Thirteen soft finned rings make up the scrubbing brush of a robotic pool cleaner, and this part carries and turns them. Each ring is 19.2 mm long, with a 49 mm bore that can stretch by 2% and two opposite keys 2.8 mm wide that reach in to 47.8 mm across, and must fit in steps of 60° so that the fins can be staggered; at each end, 125 mm from the middle, sits a 53 mm collar with a hexagonal plug behind it, 42.9 mm across flats with corners rounded at 14 mm, which reaches 18 mm in. A jammed brush sees 2.5 N m, under water, and the yearly need is 60,000.

Everything on this part runs straight along its axis, so I extrude one profile in PVC and saw it to length. A moulded tube this long would need draft, and the rings and plugs would fit differently at its two ends.

The length is 250 mm, which takes thirteen rings (249.6 mm) between the collars. The outside is 50 mm, so each ring grips with 2% of stretch. Two keys and 60° steps call for six keyways, 3 mm wide and 1.2 mm deep.

The inside is a hexagon of 43 mm across flats for the plugs. I set the keyways over the flats, where the wall is 3.5 mm, and 2.3 mm stays under each. At the rounded corners the wall is also 2.3 mm. Beside the keyways it is nearly 3.5 mm and takes about twice as long to cool, but all six sides are alike, so their shrinkage is balanced round the axis. A jam at 2.5 N m shears it with only 2,500/(2 × 1,765 × 2.3) = 0.3 MPa.

The model, in CadQuery:

```python
"""Brush tube."""

import math
import cadquery as cq

BRUSH_HALF = 125
TUBE_D = 50
TUBE_HEX = 43
SLEEVE_KEY, KEYWAYS = (3, 1.2), 6


def level(z):
    return cq.Workplane("XY", origin=(0, 0, z))


def hexagon(flats, length, radius):
    return (
        level(-length / 2)
        .polygon(6, 2 * flats / math.sqrt(3))
        .extrude(length)
        .edges("|Z")
        .fillet(radius)
    )


def sleeve_keys(count, length, play=0.0):
    wide, deep = SLEEVE_KEY
    return (
        level(-length / 2)
        .polarArray(TUBE_D / 2, 90, 360, count)
        .rect(2 * deep - play, wide - play)
        .extrude(length)
    )


tube = (
    level(-BRUSH_HALF)
    .circle(TUBE_D / 2)
    .extrude(2 * BRUSH_HALF)
    .cut(hexagon(TUBE_HEX, 2 * BRUSH_HALF, 14))
    .cut(sleeve_keys(KEYWAYS, 2 * BRUSH_HALF))
)

result = tube
```
